Needed: the fixed rear shell of a litter box's housing. It covers the drive and carries the rear end of a turning drum.

Datum: the drum's axis and the shell's front edge, s = 0; distances behind it are negative.
- Outside radius 267 at s = 0. The removable hood's lip enters there, 8 deep and of radius 263.7.
- A drive frame is screwed on from the front by six 3.5 mm screws at radius 146, on each side at axis height and 45° above and below it; its back is at s = -234. It passes on 135 N downward and 17 N m.
- The gearbox's lowest rear edge is at s = -260, 136 below the axis.
- An 80 mm fan blows rearward from s = -262, 78 above the axis. Keep fingers out.
- A service hatch 184 × 113, centred 117.5 below the axis, has two snap hooks and one screw.
- Below, a supporting shell fills an opening 320 wide back to s = -32, with four screws at s = -43. A waste chute 202 wide needs room behind it, back to s = -171. Behind the chute the drive's four leads come in, 203 below the axis and 36 to its right, seen from the front.
- The shell's belly lies on a saddle of the base, 70 wide, at s = -215 and 194 below the axis.
- Visible surface, wiped wet; 50,000 a year.

The gearbox sets the depth. Half an ellipsoid 311 mm deep, with a spherical cap at its pole, leaves about 3 mm beside the gearbox's lower edge. The same curve gives draft along the axis, so a 3 mm ABS shell leaves its mould in one straight pull, fed at the pole.

Six bosses grow forward from the wall to the drive frame's back. They put the drum's load into the shell near its stiff, curved end.

The fan blows into a short round duct. Its outlet is a spiral of 184 holes, 2.2 to 3.7 mm across: too small for a finger, yet 13 cm² open in all. They run along the pull, so plain pins form them.

The hatch lies flush in a recess with a ledge behind its edge. Two ribs catch its hooks, and a dished boss takes its screw. The underside is cut away for supporting shell and chute, with a slot for the drive's leads. Only the four countersunk screw holes low on the shell need drilling.

CAD program (FreeCAD, mm):

```python
"""Dome. The origin is on the drum's axis at the front edge; z is s, y points up, and x to the right, seen from the front.
The band is the removable hood's shell, the cradle the supporting shell below."""

import FreeCAD as App
import Part
from FreeCAD import Vector
from math import acos, atan, cos, degrees, hypot, radians, sin, sqrt, tan

WALL = 3
DRAFT, FINE_DRAFT, SHUT_DRAFT = 1, 0.6, 3  # the last where the halves of a mould shut on each other
SEAM = 0.6
SMALL, LARGE = 2.9, 3.5  # thread-forming screws
PILOT = {SMALL: 2.3, LARGE: 2.7}
CLEAR = {SMALL: 3.2}
SINK = {SMALL: 5.5}
BOSS = {SMALL: 6, LARGE: 7.2}
HOOK_W = 12
SHELL_R, DOME_DEPTH, CAP_R = 267, 312, 136  # the dome is an ellipsoid, with a spherical cap round its pole
CUT_X, APRON_S, NOTCH_X, NOTCH_S = 160, -32, 103, -176  # the opening over the cradle and the chute
DOME_LEADS = (36, -203)
APRON_SUNK = 0.15  # screw heads under the skin
HATCH_W, HATCH_H, HATCH_R, HATCH_V, EAR_D, EAR_V = 184, 113, 15, -117.5, 19, -54
EAR_SEAT, TAB_X, TAB_L = -301.5, 62, 20
VENT_V, VENT_ARMS, VENT_R, VENT_PITCH = 78, 23, 12.3, 3.8
VENT_HOLES = [(2.2, -1), (2.5, 2.5), (2.7, 7.5), (2.9, 14.5), (3.1, 22), (3.3, 28.5), (3.5, 34.5), (3.7, 40.5)]  # diameter and angle, from the inside out; seen from behind, the arms sweep clockwise
VENT_DIMPLES = [(43, 46.5), (46.5, 52)]  # radius and angle
DIMPLE_D, DIMPLE_DEPTH = 3, 1.1
FRAME_S = -231
FRAME_BOLT_R = 146
FILTER_T = 12
FAN = 80
FAN_T = 15
FRAME_BACK = FRAME_S - WALL
FILTER_S = FRAME_S - 1 - FILTER_T
FAN_S = FILTER_S - WALL
X, Z = Vector(1, 0, 0), Vector(0, 0, 1)


def pos(x, y, z):
    return App.Placement(Vector(x, y, z), App.Rotation())


def rot(axis, angle):
    return App.Placement(Vector(), App.Rotation(axis, angle))


def placed(shape, place):
    return shape.transformed(place.toMatrix())


FLIP = rot(X, 180)


def slope(angle):
    return tan(radians(angle))


def shell_radius(s):
    return SHELL_R * sqrt(1 - (s / DOME_DEPTH) ** 2)


def dome_s(r, inset=0):
    wide, deep = SHELL_R - inset, DOME_DEPTH - inset
    if r >= CAP_R:
        return -deep * sqrt(1 - (r / wide) ** 2)
    centre = -dome_s(CAP_R, inset) * (wide / deep) ** 2
    return dome_s(CAP_R, inset) + centre - sqrt(centre ** 2 + CAP_R ** 2 - r ** 2)


def on_wall(radius, angle, s):
    """A place on a wall of revolution, z outward; the angle runs clockwise from the top, seen from the front."""
    lean = degrees(atan(radius(s + 0.5) - radius(s - 0.5)))
    return rot(Z, -angle) * pos(0, radius(s), s) * rot(X, -90 - lean)


APRON_SCREWS = [on_wall(shell_radius, side * angle, APRON_S - 11) * pos(0, 0, -APRON_SUNK) for side in (1, -1) for angle in (146.5, 153)]
FRAME_BOSSES = [rot(Z, angle) * pos(FRAME_BOLT_R, 0, FRAME_BACK) for angle in (-45, 0, 45, 135, 180, 225)]
HATCH_HOOKS = [pos(x, HATCH_V - HATCH_H / 2 + 0.4, dome_s(hypot(TAB_X - 10, HATCH_V - HATCH_H / 2))) * rot(Z, -90) * FLIP for x in (-TAB_X, TAB_X)]


def block(width, length, z0, z1, at=(0, 0), draft=DRAFT):
    """A block that starts on its rectangle at z0 and narrows toward z1."""
    ends = []
    for z, less in ((z0, 0), (z1, abs(z1 - z0) * slope(draft))):
        x, y = width / 2 - less, length / 2 - less
        corners = [(-x, -y), (x, -y), (x, y), (-x, y), (-x, -y)]
        ends.append(Part.makePolygon([Vector(at[0] + u, at[1] + v, z) for u, v in corners]))
    return Part.makeLoft(ends, True, True)


def rounded(arcs, s):
    """A closed outline at s: arcs, each with its centre, radius, start and end angle, and straight lines between them."""
    spots = [[Vector(x + r * cos(radians(a)), y + r * sin(radians(a)), s) for a in (start, (start + end) / 2, end)]
             for x, y, r, start, end in arcs]
    edges = []
    for arc, following in zip(spots, spots[1:] + spots[:1]):
        edges += [Part.Arc(*arc).toShape(), Part.makeLine(arc[2], following[0])]
    return Part.Wire(edges)


def cone(d, z0, z1, draft=DRAFT):
    """A round body that is d across at z0 and narrows toward z1; a negative draft widens it."""
    return turned([(0, z0), (d / 2, z0), (d / 2 - abs(z1 - z0) * slope(draft), z1), (0, z1)])


def turned(profile):
    """A body of revolution about z, from its (r, z) corners."""
    outline = Part.makePolygon([Vector(r, 0, z) for r, z in profile + profile[:1]])
    return Part.Face(outline).revolve(Vector(), Z, 360)


def prism(corners, start, end):
    """An outline of (x, s) corners, drawn straight down from start to end below the axis."""
    outline = Part.makePolygon([Vector(x, -start, s) for x, s in corners + corners[:1]])
    return Part.Face(outline).extrude(Vector(0, start - end, 0))


def boss(size, length):
    """A screw boss whose face is at z = 0 and whose root lies below."""
    return cone(BOSS[size], 0, -length, -FINE_DRAFT)


def pilot(size, depth):
    return cone(PILOT[size], 0, -depth, FINE_DRAFT)


def sink(size, depth):
    """A countersunk clearance hole, 90 degrees."""
    top, hole = SINK[size] / 2, CLEAR[size] / 2
    return turned([(0, 1), (top, 1), (top, 0), (hole, hole - top), (hole, -depth), (0, -depth)])


def globe(inset):
    """The solid of the dome, its skin moved in by inset."""
    r = SHELL_R - inset
    half = acos(CAP_R / r) / 2
    pole, rim, edge = [Vector(x, 0, dome_s(x, inset)) for x in (0, CAP_R, r)]
    cap = Part.Arc(pole, Vector(CAP_R / 2, 0, dome_s(CAP_R / 2, inset)), rim)
    side = Part.BezierCurve()  # an elliptic arc
    side.setPoles([rim, Vector(r, 0, (inset - DOME_DEPTH) * tan(half)), edge])
    side.setWeight(2, cos(half))
    outline = Part.Wire([cap.toShape(), side.toShape(), Part.makeLine(edge, Vector()), Part.makeLine(Vector(), pole)])
    return Part.Face(outline).revolve(Vector(), Z, 360)


def skin(outer, inner):
    return globe(outer).cut(globe(inner))


def cutout():
    """The opening in the dome that the cradle fills."""
    corners = [(CUT_X + s * slope(SHUT_DRAFT), s) for s in (APRON_S, 10)]
    return prism(corners + [(-x, s) for x, s in corners[::-1]], 180, 300)


def chute_notch(front):
    wide = NOTCH_X + (front - NOTCH_S) * slope(SHUT_DRAFT)
    return prism([(wide, front), (NOTCH_X, NOTCH_S), (-NOTCH_X, NOTCH_S), (-wide, front)], 170, 300)


def hatch_plan(grow):
    """The hatch's outline, drawn along the axis with the draft of its recess."""
    x, y = HATCH_W / 2 - HATCH_R, HATCH_H / 2 - HATCH_R
    neck_x, neck_y = EAR_D / 2 + 4, HATCH_V + HATCH_H / 2 + 4
    outlines = []
    for s, more in ((-DOME_DEPTH - 3, grow + 0.6), (-205, grow - 0.6)):
        outlines.append(rounded([
            (x, HATCH_V - y, HATCH_R + more, -90, 0),
            (x, HATCH_V + y, HATCH_R + more, 0, 90),
            (neck_x, neck_y, 4 - more, 270, 180),
            (0, EAR_V, EAR_D / 2 + more, 0, 180),
            (-neck_x, neck_y, 4 - more, 0, -90),
            (-x, HATCH_V + y, HATCH_R + more, 90, 180),
            (-x, HATCH_V - y, HATCH_R + more, 180, 270),
        ], s))
    return Part.makeLoft(outlines, True, True)


def ear_cup(grow):
    """The dish round the hatch's screw, its skin moved out by grow."""
    return cone(7.5 + 1.2 * grow, EAR_SEAT + grow, EAR_SEAT - 7, -29).translated(Vector(0, EAR_V, 0))


def tab_ways():
    """The gaps in the hatch's ledge that its hooks pass."""
    way = Part.makeBox(8, HOOK_W + 2, TAB_L + 26, Vector(-3.7 - 4, -HOOK_W / 2 - 1, -TAB_L - 6))
    return [placed(way, place) for place in HATCH_HOOKS]


def vent_ring(r, angle):
    """One ring of the vent's spiral: places on the dome's skin."""
    turns = [radians(angle + k * 360 / VENT_ARMS) for k in range(VENT_ARMS)]
    spots = [(r * cos(a), VENT_V + r * sin(a)) for a in turns]
    return [Vector(x, y, dome_s(hypot(x, y))) for x, y in spots]


def vent():
    """Place, diameter and depth of the vent's holes, and of the dimples round them."""
    holes = [(place, d, 2 * WALL) for k, (d, angle) in enumerate(VENT_HOLES) for place in vent_ring(VENT_R + k * VENT_PITCH, angle)]
    return holes + [(place, DIMPLE_D, DIMPLE_DEPTH) for r, angle in VENT_DIMPLES for place in vent_ring(r, angle)]


def lead_way():
    """The slot through which the drive's leads enter the dome, behind the chute's seal."""
    x, y = DOME_LEADS
    outlines = []
    for s, r in ((-170, 3), (-215, 3 - 45 * slope(DRAFT))):
        outlines.append(rounded([(x + 9, y - 1, r, -90, 0), (x + 9, y + 1, r, 0, 90),
                                 (x - 9, y + 1, r, 90, 180), (x - 9, y - 1, r, 180, 270)], s))
    return Part.makeLoft(outlines, True, True)


duct = FAN_S - FAN_T - 0.5
dome = skin(0, WALL)
dome = dome.cut([cutout(), chute_notch(APRON_S + 1), lead_way()])
dome = dome.fuse(skin(2, 2 * WALL - 0.4).common(hatch_plan(2.5)).cut(tab_ways()))
dome = dome.cut(hatch_plan(-5).cut(cone(EAR_D + 5, -DOME_DEPTH, -280, 0).translated(Vector(0, EAR_V, 0))))
dome = dome.cut(hatch_plan(SEAM / 2).cut(globe(WALL)))

catch = block(2.4, HOOK_W + 4, 0, 0.3 - TAB_L, (1.25, 0), FINE_DRAFT)
dome = dome.fuse([placed(catch, place).common(globe(2.5)) for place in HATCH_HOOKS])  # the hooks catch on these
dome = dome.fuse(ear_cup(4.5).common(globe(WALL + 0.5)))
dome = dome.cut(ear_cup(2))

ear_screw = pos(0, EAR_V, EAR_SEAT + 2) * FLIP
dome = dome.fuse(placed(cone(BOSS[SMALL], 0, -9), ear_screw)).removeSplitter()
dome = dome.cut(placed(pilot(SMALL, 9), ear_screw))

ring = cone(FAN + 10, duct, -DOME_DEPTH, -FINE_DRAFT).cut(cone(FAN + 6.8, duct, -DOME_DEPTH, FINE_DRAFT))
dome = dome.fuse(ring.translated(Vector(0, VENT_V, 0)).common(globe(2)))

dome = dome.fuse([placed(boss(LARGE, 32), place).common(globe(2)) for place in FRAME_BOSSES]).removeSplitter()
frame_pilot = pilot(LARGE, FRAME_BACK - dome_s(FRAME_BOLT_R, WALL))
dome = dome.cut([placed(frame_pilot, place) for place in FRAME_BOSSES])

dome = dome.cut([Part.makeCylinder(d / 2, depth + 2, place - Vector(0, 0, 2)) for place, d, depth in vent()])
dome = dome.cut([placed(sink(SMALL, 4), place) for place in APRON_SCREWS])

result = dome
Part.show(result)
```
